A crawling toy needs tread on its two small drive wheels. The PP rim is 16 mm across and 4 mm wide, with a ridge round its middle, 1.2 mm wide and 0.6 mm high. On the floor the wheel should measure about 20 mm across.

Each wheel carries 0.7 N and should grip smooth floors with a friction near 1. At obstacles it is dragged sideways for a second or so, many times an hour, and the tread must stay on and not catch on the edges of mats. It is fitted by hand. Neither side may stand out beyond the rim. We need 200,000 a year.

Grip and fitting by hand both ask for a soft, stretchy material. TPE gives that and is injection moulded in a short cycle, without curing.

The ring is 4 mm wide like the rim, 20 mm outside and 15.4 mm inside. It stretches by 0.6 mm, about 4 %, which holds it against turning on the rim without making it hard to fit.

Stretch alone would let it walk off when dragged sideways, so a groove 1.2 mm wide and 0.6 mm deep in its bore takes the rim's ridge. The 2.3 mm thickness leaves 1.7 mm over the groove. The outer edges are rounded by 0.6 mm, so the tread slides over mat edges during a sideways drag.

CAD program (OpenSCAD, mm):

```openscad
// Tyre.

$fn = 96;

wheel_d = 20;
rim_d = 16;
ridge = [1.2, 0.6];  // a ridge round the rim keeps the tyre on: width, height
tyre_stretch = 0.6;
tyre_y = [7.3, 11.3];
fillet_r = 0.6;

// It is stretched over the rim, and its groove takes the ridge.
module tyre() {
    width = tyre_y[1] - tyre_y[0];
    inside = rim_d - tyre_stretch;

    rotate_extrude()
        difference() {
            hull() {
                translate([inside / 2, 0])
                    square([(wheel_d - inside) / 2 - fillet_r, width]);
                for (y = [fillet_r, width - fillet_r])
                    translate([wheel_d / 2 - fillet_r, y])
                        circle(fillet_r);
            }
            translate([(inside - 1) / 2, (width - ridge[0]) / 2])
                square([ridge[1] + 0.5, ridge[0]]);
        }
}

tyre();
```
